The front of a machine base faces a powder booth and must be closed against dust, yet open fully so that the gearmotor can come out that way. Take the middle of the frame's lower edge as datum. Two M5 threads sit at 105 mm left and right and 15 mm up, on flanges standing 1 mm proud of the frame's face. The frame's top is at 261 mm. A sheet hood covers it with its underside at 263 mm, its inner sides 516 mm apart and its front edge 2.5 mm ahead of the frame's face. A filter fan blows clean air into the base. Powder guns of 100 kV work nearby, so the panel must be earthed through its screws to the frame, which is earthed. There is no load beyond handling and the odd kick. Sixty a year.

Two screws at the lower edge are given, so something else must hold the top. The 2 mm gap between frame and hood does it: a 20 mm flange folded along the top edge slides in there, and the screws then pull the lower edge home. Taking out two screws opens the whole front.

The sheet is 1.5 mm DC01, which leaves 0.5 mm in the gap for paint and fitting. It also brings the outer face flush with the hood's edge: 1 mm of nut flange plus 1.5 mm of sheet. The panel is 514 mm wide, 1 mm clear of the hood on each side, and 262.5 mm high. Its only openings are two 6 mm screw holes, which the screw heads cover. Round its edge a gap of up to 1 mm stays open; the fan's air blows out there and keeps the powder from coming in, but only while the fan runs, so it must stay on whenever the guns spray or the booth is being cleaned. One laser cut and one bend make it, and powder coating protects it. The seats under the screw heads and on the nut flanges are masked and stay bare: coated all over, the panel could lose its earth, charge up and spark in the powder.

The part in FreeCAD (millimetres):

```python
"""Front panel. The origin is the middle of its lower edge on the outer face, 2.5 ahead of the frame's face; y runs in toward the frame, z up.
BASE_BOTTOM, FRAME_TOP and SKIRT_SCREW_Z are heights above the floor."""

import math

import FreeCAD as App
import Part
from FreeCAD import Vector

BASE_W = 520
BASE_BOTTOM = 80
HOOD_T, SHEET_T = 2, 1.5
PANEL_FLANGE, PANEL_SCREW_X, SKIRT_SCREW_Z = 20, 105, 95
FRAME_TOP = 341
SIDES = (-1, 1)


def folded(x, flange, h, t):
    """The section of a sheet with a flange at its top, in the plane at x; the inside radius is its thickness."""
    r = t
    bend = r + t

    def on_bend(radius):
        d = radius * math.sqrt(0.5)
        return Vector(x, bend - d, h - bend + d)

    p = [
        Vector(x, flange, h),
        Vector(x, bend, h),
        Vector(x, 0, h - bend),
        Vector(x, 0, 0),
        Vector(x, t, 0),
        Vector(x, t, h - bend),
        Vector(x, bend, h - t),
        Vector(x, flange, h - t),
    ]
    edges = [
        Part.LineSegment(p[0], p[1]),
        Part.Arc(p[1], on_bend(r + t), p[2]),
        Part.LineSegment(p[2], p[3]),
        Part.LineSegment(p[3], p[4]),
        Part.LineSegment(p[4], p[5]),
        Part.Arc(p[5], on_bend(r), p[6]),
        Part.LineSegment(p[6], p[7]),
        Part.LineSegment(p[7], p[0]),
    ]
    return Part.Face(Part.Wire([e.toShape() for e in edges]))


def end_panel():
    """Its top flange slides in between hood and frame; two screws hold the lower edge."""
    x, h = BASE_W / 2 - HOOD_T - 1, FRAME_TOP + SHEET_T - BASE_BOTTOM
    panel = folded(-x, PANEL_FLANGE, h, SHEET_T).extrude(Vector(2 * x, 0, 0))
    for s in SIDES:
        base = Vector(s * PANEL_SCREW_X, -1, SKIRT_SCREW_Z - BASE_BOTTOM)
        panel = panel.cut(Part.makeCylinder(6 / 2, SHEET_T + 2, base, Vector(0, 1, 0)))
    return panel


result = end_panel()
Part.show(result)
```
